This housing joins a welding robot's last two axes, which cross at the datum: z is the bend axis, x the tool axis. A lead with a 40 mm plug must pass along x.

Bend bearings, 80 mm outside, lie at z = 44 to 54 and −44 to −54. A reducer cup bolts on at z = 36: 10 mm bore, six M5 on 19 mm, two 3 mm pins on 21.5 mm. On the other side an 80 mm gear carrier and its spacer reach in to z = −37, and the 72 mm gear to −26. The output bearing, 90 × 13, lies at x = 53 to 66; its gear needs 70 mm of room back to x = 26. A retainer takes four M5 at y = ±45, z = ±39.

The fork's faces are at z = ±56.5. Peaks are 43 N m about z and 30 about x; the tool weighs 10 kg. Both gear rooms hold grease. A guard tube, 47 mm outside and 44 inside, is glued in at x = 21 to 26 and keeps it off the lead. 400 yearly.

I cast this in A356, in sand with cores: two ears on a round body, light because it hangs at the arm's end. Then all the seats are bored.

The ears stand 45 mm apart at their free ends and 42 at the body, so the plug passes between them with 1 mm on each side, and a 47 mm way continues through the body, of which the guard tube leaves 44. Each ear has a 46 mm radius, less 0.5 mm of draft at its face, which leaves 5.5 mm round its bearing and 3.5 at the notch that sets the bend axis's zero, and ends at z = ±53, 3.5 mm clear of the fork. The bearings stand 1 mm proud.

Gears mesh well only if the seats line up, yet the ears are bored from opposite sides. So one 10 mm hole is reamed through both in the first set-up. It centres the cup, and the second ear and the output bore are set from it. A cap is then pressed into it in the gear's ear, or grease would run out onto the lead.

The output face is at x = 64, so the bearing stands out 2 mm and can centre its retainer; an O-ring groove surrounds it. Four M5 ports let grease in and out of the two rooms.

The model, in CadQuery:

```python
"""Wrist housing. J5 is the bend axis, J6 the tool axis."""

import math
import cadquery as cq

LEAD = 0.5  # lead-in chamfer of bores and spigots
TIGHT = 0.03  # interference of bearing seats, each of which has a shoulder
DOWEL_PRESS = 0.02  # comes off the hole that keeps a dowel
GLUE_GAP = 0.1  # for retaining compound
CORD = 1.5
CORD_GROOVE = 1.15
GROOVE_WIDTH = 1.4
NOTCH_W = 4
NOTCH_RUN = 14


def polar(r, angle):
    return r * math.cos(math.radians(angle)), r * math.sin(math.radians(angle))


def ring(pcd, count, start=0):
    return [polar(pcd / 2, start + 360 * k / count) for k in range(count)]


def outline(on, circles, grow=0):
    """A closed line drawn anticlockwise round circles (x, y, r)."""
    normals = []
    for (ax, ay, ra), (bx, by, rb) in zip(circles, circles[1:] + circles[:1]):
        along = math.atan2(by - ay, bx - ax)
        lean = math.acos((ra - rb) / math.hypot(bx - ax, by - ay))
        normals.append(math.degrees(along - lean))
    for k, (x, y, r) in enumerate(circles):
        before = normals[k - 1]
        turn = (normals[k] - before) % 360
        start, middle, end = [(x + dx, y + dy) for dx, dy in (polar(r + grow, before + turn * t) for t in (0, 0.5, 1))]
        on = on.lineTo(*start) if k else on.moveTo(*start)
        on = on.threePointArc(middle, end)
    return on.close()


def pillow(circles, levels, on="XY"):
    """A ruled loft through one outline, grown or shrunk at each level (z, grow)."""
    wires = [outline(cq.Workplane(on).workplane(offset=z), circles, grow).val() for z, grow in levels]
    return cq.Workplane(obj=cq.Solid.makeLoft(wires, True))


def bored(on, steps):
    """The solid that a stepped bore takes out, each step (diameter, depth) with its lead-in."""
    profile, top = [(0, 1), (steps[0][0] / 2 + LEAD, 1)], 0
    for d, depth in steps:
        profile += [(d / 2 + LEAD, -top), (d / 2, -top - LEAD), (d / 2, -depth)]
        top = depth
    profile.append((0, -top))
    bore = cq.Workplane("XZ").polyline(profile).close().revolve(360, (0, 0), (0, 1))
    return bore.val().moved(cq.Location(on))


CUP_BORE = 10
CUP_PCD = 19
CUP_SCREW = 5
CUP_PIN, CUP_PINS = 3, ring(21.5, 2, 30)  # and its two pins
PIVOT_BEARING_OD = 80
PINION_BEARING_WIDTH = 5
OUTPUT_BEARING_OD, OUTPUT_BEARING_WIDTH = 90, 13
PINION_SPACER_BORE, PINION_SPACER_WIDTH = 75, 1
EAR_R, EAR_INNER, EAR_FACE = 46, 22.5, 53
PIVOT_SEAT, CUP_FACE, PINION_FLOOR = 44, 36, 25.5
WRIST_BODY, WRIST_END, TORCH_WAY = 44, 66, 47
WRIST_FACE = WRIST_END - 2  # the output bearing stands out of it, and pilots the retainer
WRIST_PARTING = WRIST_BODY + 2
EAR = [(0, 0, EAR_R), (WRIST_PARTING, 7 - EAR_R, 8), (WRIST_PARTING, EAR_R - 7, 8)]
PINION_RACE = PIVOT_SEAT - 1 - PINION_BEARING_WIDTH  # the bevel pinion runs in a carrier behind the J6 side's pivot bearing
LUGS = [(45, 39), (-45, 39), (-45, -39), (45, -39)]
WRIST_PLAN = [(*LUGS[0], 8), (0, 0, 52), (*LUGS[1], 8), (-4, 0, 52), (*LUGS[2], 8), (0, 0, 52), (*LUGS[3], 8), (4, 0, 52)]  # y, z
CROWN_ROOM, CROWN_ROOM_TOP = 70, 26
EAR_FACES = [cq.Plane((0, 0, EAR_FACE), (1, 0, 0), (0, 0, 1)), cq.Plane((0, 0, -EAR_FACE), (-1, 0, 0), (0, 0, -1))]  # the J5 side and the J6 side
OUTPUT_FACE = cq.Plane((WRIST_FACE, 0, 0), (0, 1, 0), (1, 0, 0))  # y and z
CUP_SEAT = cq.Plane((0, 0, CUP_FACE), (1, 0, 0), (0, 0, 1))
OUTPUT_SEAT = WRIST_END - OUTPUT_BEARING_WIDTH
RETAINER_GROOVE = OUTPUT_BEARING_OD + 4
PORT, PORT_DEPTH = 5, 9
WRIST_PORTS = [*(cq.Plane((*polar(EAR_R, angle), z), (0, 0, 1), (*polar(1, angle), 0)) for z, angle in ((40, 150), (40, 230), (-31, 95))),  # grease in and out: of the J5 reducer, and of the J6 reducer and gears
               cq.Plane((32.5, 42.5, 0), (0, 0, 1), (*polar(1, 90 + 12), 0))]  # square to the cone behind the flange
WRIST_NOTCH_ANGLE, WRIST_NOTCH_R, WRIST_NOTCH_DEPTH = 30 + 90, EAR_R - 2.5, 8  # J5 is mastered with the torch square to the forearm

# ears
wrist = pillow(EAR, [(EAR_INNER - 2.5, -3), (EAR_INNER + 3, 0), (EAR_FACE + 2, -0.5)]).mirror("XY", union=True)
wrist = wrist.cut(
    cq.Workplane("XZ")
    .polyline([(-EAR_R, -EAR_INNER), (WRIST_PARTING, 2 - EAR_INNER), (WRIST_PARTING, EAR_INNER - 2), (-EAR_R, EAR_INNER)])
    .close()
    .extrude(60, both=True)
)

# flange, and the cone behind it
wrist = wrist.union(pillow(WRIST_PLAN, [(WRIST_BODY - 4, -4), (WRIST_PARTING, 0.3), (WRIST_FACE + 2, -0.1)], "YZ"))
wrist = wrist.union(
    cq.Workplane("XY")
    .polyline([(CROWN_ROOM_TOP - 5, 0), (CROWN_ROOM_TOP - 5, CROWN_ROOM / 2 + 5), (WRIST_BODY, CROWN_ROOM / 2 + 10), (WRIST_BODY, 0)])
    .close()
    .revolve(360, (0, 0), (1, 0))
    .faces("<X")
    .edges()
    .fillet(8)
)

# machined faces
wrist = wrist.intersect(cq.Workplane("XY").box(2 * WRIST_FACE, 200, 2 * EAR_FACE))

# bores
for on, seat, floor in zip(EAR_FACES, (PIVOT_SEAT, PINION_RACE - PINION_SPACER_WIDTH), (CUP_FACE, PINION_FLOOR)):
    wrist = wrist.cut(bored(on, [(PIVOT_BEARING_OD - TIGHT, EAR_FACE - seat), (PINION_SPACER_BORE, EAR_FACE - floor)]))
wrist = wrist.cut(
    bored(
        OUTPUT_FACE,
        [
            (OUTPUT_BEARING_OD, WRIST_FACE - OUTPUT_SEAT),
            (OUTPUT_BEARING_OD - 9, WRIST_FACE - OUTPUT_SEAT + 2),
            (CROWN_ROOM, WRIST_FACE - CROWN_ROOM_TOP),
            (TORCH_WAY + GLUE_GAP / 2, WRIST_FACE - CROWN_ROOM_TOP + 6),
        ],
    )
)

# screws, pins and pilot of the cup; a blind thread or reamed hole is drilled deeper than it is finished
cup = cq.Workplane(CUP_SEAT)
wrist = (
    wrist.copyWorkplane(cup)
    .pushPoints(ring(CUP_PCD, 6))
    .hole(CUP_SCREW, CUP_FACE - EAR_INNER + 2)
    .copyWorkplane(cup)
    .pushPoints(CUP_PINS)
    .cboreHole(2.8, CUP_PIN - DOWEL_PRESS, 6.5, 8)
    .copyWorkplane(cup)
    .pushPoints([(0, 0)])
    .hole(CUP_BORE, CUP_FACE + PINION_FLOOR + 2)
)

# threads and O-ring groove of the retainer
output = cq.Workplane(OUTPUT_FACE)
wrist = (
    wrist.copyWorkplane(output)
    .pushPoints(LUGS)
    .cboreHole(4.2, 5, 10, 12.4)
    .copyWorkplane(output)
    .circle(RETAINER_GROOVE / 2 + GROOVE_WIDTH * CORD)
    .circle(RETAINER_GROOVE / 2)
    .cutBlind(-CORD_GROOVE)
)

for port in WRIST_PORTS:
    wrist = wrist.cut(cq.Workplane(port).workplane(offset=0.5).circle(PORT / 2).extrude(-PORT_DEPTH - 1))

# mastering notch
wrist = wrist.cut(
    cq.Workplane(EAR_FACES[0])
    .workplane(offset=1)
    .pushPoints([polar(WRIST_NOTCH_R + (NOTCH_RUN + NOTCH_W) / 2, WRIST_NOTCH_ANGLE)])
    .slot2D(NOTCH_RUN + NOTCH_W, NOTCH_W, WRIST_NOTCH_ANGLE)
    .extrude(-WRIST_NOTCH_DEPTH - 1)
)

result = wrist
```
